A drone measures its airspeed with a bought tube, 4 mm across and 70 long, that must point forward with its axis 14 mm below the inner face of the right wing's flat lower skin, clear of the slow air along it. The part wanted holds that tube on the 0.4 mm plastic skin and leads its pressure to a 3 mm hose, which lies 3.6 mm above the skin inside the wing and leaves toward the root; the wing is about 12 mm high inside at that place. It is fitted from inside before the wing is closed, flies at up to 26 m/s, may not leak, and is made 100 times a year.

Three air passages meet at right angles in a piece under 25 mm tall. Milling would need plugs, so I sinter it in PA12.

The mast is 14 mm long in the flow and 6 wide, with round ends for low drag. That leaves about 1 mm of wall round the tube's seat. The seat is 4.1 mm and is drilled to size in a jig, because a sintered hole isn't true enough for a tube that must point straight. It is sintered at 3.5 mm, which leaves the drill 0.3 mm a side to cut; sintered at the full 4.1 mm, it would leave the drill nothing to true. The drill goes 8 mm deep, and the step that it leaves there stops the tube before it covers the air way. A 2.6 mm way rises from the seat's end to the hose socket.

A flange of 19 x 14 mm and 1.2 thick lies on the skin's inside. It spreads knocks on the tube over the thin sheet and gives the glue an area that also seals. The hose is bonded into a small block on top that reaches 6.3 mm above the skin, well inside the wing's height. The block's hole is 3.2 mm, which gives the glue 0.1 mm all round; at 3.0 mm, the hose's own size, the glue would have no room and the joint might leak. Sintered holes tend to come out tight, so a 3.2 mm drill clears this one before the hose goes in.

The model, in FreeCAD:

```python
"""Pitot mast. z = 0 is the inner face of the lower skin; x runs aft, and the wing's root lies toward -y."""

import FreeCAD as App
import Part
from FreeCAD import Vector

GLUE = 0.1  # bond line
PITOT_DROP = 14
PITOT_D = 4
PITOT_PILOT = 3.5  # the seat as sintered; it is drilled to 4.1, 8 deep, in a jig
MAST = (14, 6)
MAST_BORE_X, HOSE_D, HOSE_Z = 3, 3, 3.6  # hose 3 x 1.6


def slot(length, width, z):
    """Face of a slot along x, centred on the z axis; length is overall."""
    r = width / 2
    c = length / 2 - r
    edges = [
        Part.LineSegment(Vector(-c, -r, z), Vector(c, -r, z)).toShape(),
        Part.Arc(Vector(c, -r, z), Vector(c + r, 0, z), Vector(c, r, z)).toShape(),
        Part.LineSegment(Vector(c, r, z), Vector(-c, r, z)).toShape(),
        Part.Arc(Vector(-c, r, z), Vector(-c - r, 0, z), Vector(-c, -r, z)).toShape(),
    ]
    return Part.Face(Part.Wire(edges))


mast = slot(MAST[0] + 5, MAST[1] + 8, GLUE).extrude(Vector(0, 0, 1.2))
mast = mast.fuse(slot(*MAST, GLUE).extrude(Vector(0, 0, -PITOT_DROP - PITOT_D / 2 - 1.2)))

mast = mast.cut(Part.makeCylinder(PITOT_PILOT / 2, MAST[0], Vector(MAST_BORE_X, 0, -PITOT_DROP), Vector(-1, 0, 0)))

# socket for the hose, inside the wing
socket_h = HOSE_D + 2.4
socket_w = MAST[1] + 4
mast = mast.fuse(
    Part.makeBox(MAST[1], socket_w, socket_h, Vector(MAST_BORE_X - MAST[1] / 2, -socket_w / 2, HOSE_Z - socket_h / 2))
).removeSplitter()
# cleared with a 3.2 drill
mast = mast.cut(Part.makeCylinder(HOSE_D / 2 + GLUE, MAST[1], Vector(MAST_BORE_X, 0, HOSE_Z), Vector(0, -1, 0)))

# air way
mast = mast.cut(Part.makeCylinder(1.3, PITOT_DROP + HOSE_Z + 2, Vector(MAST_BORE_X, 0, -PITOT_DROP - 1)))

result = mast.removeSplitter()
Part.show(result)
```
